- The upper of two members that run back from a cargo tricycle's head tube. It ends at the seat tube.
- Datum: the head tube's axis at this member's height; x runs rearward, level.
- Head tube: steel, 34.9 mm diameter, vertical, at x = 0.
- Seat tube: steel, 38.1 mm diameter, leaning back at 72 degrees from level; its axis crosses at x = 531.
- A flat plate for the motor controller, 84 mm wide and 150 long, sits on top, centred at x = 370.
- Load: the tricycle can't lean, so the rider's side force twists the rear frame by 210 N m. Assume that this member may take all of it.
- Outdoors, in rain and road salt.
- 300 a year.

Twist calls for a closed section, and the controller's plate wants a flat top, so I take S355 box tube, 31.75 mm wide, 38.1 high and 3 mm thick. The mid-wall encloses about 1,000 mm². At 210 N m the shear is 210,000 / (2 x 1,000 x 3) = 35 MPa, which leaves the section stiff as well as strong.

The width is less than either round tube's diameter, so both side walls land on the rounds and can be welded all the way. Hole saws cut the copes: 34.9 mm square to the tube at the front, and 38.1 mm tilted to the seat tube's 72 degrees at the back.

Welding closes both ends, so a 4 mm vent goes through the bottom wall, 300 mm from the head tube's axis. There it lets out hot gas, and later any water. The tube is powder coated with the frame.

The model, in CadQuery:

```python
"""Top tube."""

from math import cos, radians, sin, tan
import cadquery as cq

BOX_W = 19.05
FRAME_BOX = (31.75, 38.1, 3, 4.5)
VENT_D, VENT_AT, REACH = 4, 300, 60  # tubes that welding closes have a vent
DEPTH = 1200
END_Y = (DEPTH - BOX_W) / 2
HEAD_D = 34.925
BB = cq.Vector(0, 1050, 275)
TOP_Z = 495
SEAT_D = 38.1
SEAT_ANGLE = 72
SEAT_WAY = cq.Vector(0, cos(radians(SEAT_ANGLE)), sin(radians(SEAT_ANGLE)))
TOP_L = BB.y + (TOP_Z - BB.z) / tan(radians(SEAT_ANGLE)) - END_Y
TOP_ENDS = (7, TOP_L - 5)


def box_tube(start, end, section):
    w, h, wall, r = section
    plane = cq.Workplane("YZ", origin=(start, 0, 0))
    outer = plane.rect(w, h).extrude(end - start).edges("|X").fillet(r)
    inner = (
        plane.rect(w - 2 * wall, h - 2 * wall)
        .extrude(end - start)
        .edges("|X")
        .fillet(r - wall)
    )
    return outer.cut(inner)


head = cq.Workplane("XY").circle(HEAD_D / 2).extrude(REACH, both=True)
seat = (
    cq.Workplane(
        cq.Plane(origin=(TOP_L, 0, 0), xDir=(0, 1, 0), normal=(SEAT_WAY.y, 0, SEAT_WAY.z))
    )
    .circle(SEAT_D / 2)
    .extrude(REACH, both=True)
)
vent = cq.Workplane("XY", origin=(VENT_AT, 0, 0)).circle(VENT_D / 2).extrude(-REACH)

result = box_tube(*TOP_ENDS, section=FRAME_BOX).cut(head).cut(seat).cut(vent)
```
